The suction hose of a pool floor cleaner rises from the machine's top. Near the machine it needs a little lift, so that it doesn't sag onto the cleaner and drag on it.

- Hose: corrugated, 40 mm outside, 7 mm pitch, with a plain end cuff 38 mm across and 30 mm long.
- Place: about 75 mm from the hose's end. It must stay there by itself, and it is put on over the cuff.
- Lift: at least 0.4 N in water.
- Chlorinated water and sun, at up to 1.3 m depth.
- It will be knocked against the liner and must not mark it.
- Quantity: 100,000 a year, at the lowest cost.

A soft ring that grips the hose needs no fastener, so this is a length sawn from extruded closed-cell foam tube. It needs no mould, and closed cells don't soak up water.

The bore is 38 mm. It slides over the cuff, then stretches by 2 mm over the corrugations and stays where it is pushed.

With 56 mm outside and 40 mm of length it displaces π/4 × (5.6² − 3.8²) × 4 = 53 cm³. That lifts about 0.5 N, less the foam's own small weight. The wall is 9 mm, thick enough to stretch over the hose without tearing and soft against the liner. Both ends are plain saw cuts, so it can go on either way round.

The part in CadQuery (millimetres):

```python
"""Hose float."""

import cadquery as cq

HOSE_FLOAT_D = 56
HOSE_FLOAT_BORE = 38
HOSE_FLOAT_L = 40


def make_hose_float():
    return (
        cq.Workplane("XY")
        .circle(HOSE_FLOAT_D / 2)
        .circle(HOSE_FLOAT_BORE / 2)
        .extrude(HOSE_FLOAT_L)
    )


result = make_hose_float()
```
